Two of these hold a carrier plate with a positioner and air filter in front of a cylinder. The datum is the axis of an M16 tie rod where it leaves the cylinder's top cover.

The bracket lies on the cover and is clamped under the rod's 27.4 mm washer. In front of the rod the cover reaches out by up to 25 mm, and its rim is 18 mm thick. Below the rim the space is free back to the rod.

The carrier is upright and fixed to each bracket by one M8 screw with a nut behind. It will be drilled to suit, but the bracket must take up 5 mm of height error. Each bracket carries 30 N, acting 100 mm in front of the rod. Outdoor use, 600 a year.

An angle of 3 mm steel sheet does this: laser cut, bent once, tumbled and zinc plated against rain.

The level leg has a 17.5 mm hole for the rod and widens from a rounded end to 40 mm at the bend. The load's moment is 30 x 100 = 3,000 N mm. At the washer's edge the leg is about 34 mm wide, which gives about 60 MPa, a quarter of yield.

The front face stands 45 mm from the rod, so the upright leg clears the cover by 17 mm. That leg hangs 43 mm below the cover's top. Its slot is centred 31 mm down, under the rim, where there is room for the nut and a spanner.

The slot is 9 mm wide and 15 mm high, and lets an M8 screw move 7 mm up and down. The inside bend radius is 3 mm, one thickness, and the bend is well clear of both openings.

CAD program (OpenSCAD, mm):

```openscad
// Bracket. Its underside on z = 0, the tie rod on the z axis.

$fn = 96;

ROD_HOLE = 17.5;
BRACKET_T = 3;
BRACKET_W = 40;
BRACKET_REACH = 45;
BRACKET_DROP = 46;
BRACKET_END_R = 15;
BRACKET_CORNER_R = 4;
BRACKET_BEND_R = 3;
BRACKET_SLOT = [15, 9];
BRACKET_SLOT_DROP = 34;

bend_y = -(BRACKET_REACH - BRACKET_T - BRACKET_BEND_R);
leg = BRACKET_DROP - BRACKET_T - BRACKET_BEND_R;

function polar(r, angle) = [r * cos(angle), r * sin(angle)];

// Outline of the bracket's level leg, from the bend back round the tie rod.
module bracket_tongue() {
    half = BRACKET_W / 2;
    hull() {
        circle(r = BRACKET_END_R);
        polygon([[0, 0], [-half, bend_y], [half, bend_y]]);
    }
}

module tongue() {
    linear_extrude(BRACKET_T)
        difference() {
            bracket_tongue();
            circle(d = ROD_HOLE);
        }
}

module bend() {
    step = 360 / $fn;
    translate([0, bend_y, -BRACKET_BEND_R])
        rotate([90, 0, 90])
            linear_extrude(BRACKET_W, center = true)
                polygon(concat(
                    [for (angle = [90:step:180]) polar(BRACKET_BEND_R + BRACKET_T, angle)],
                    [for (angle = [180:-step:90]) polar(BRACKET_BEND_R, angle)]
                ));
}

module flap() {
    translate([0, BRACKET_T - BRACKET_REACH, 0])
        rotate([90, 0, 0])
            linear_extrude(BRACKET_T)
                difference() {
                    hull() {
                        translate([-BRACKET_W / 2, -BRACKET_BEND_R - leg + BRACKET_CORNER_R])
                            square([BRACKET_W, leg - BRACKET_CORNER_R]);
                        for (side = [-1, 1])
                            translate([side * (BRACKET_W / 2 - BRACKET_CORNER_R),
                                       -BRACKET_BEND_R - leg + BRACKET_CORNER_R])
                                circle(r = BRACKET_CORNER_R);
                    }
                    translate([0, BRACKET_T - BRACKET_SLOT_DROP])
                        hull()
                            for (side = [-1, 1])
                                translate([0, side * (BRACKET_SLOT[0] - BRACKET_SLOT[1]) / 2])
                                    circle(d = BRACKET_SLOT[1]);
                }
}

union() {
    tongue();
    bend();
    flap();
}
```
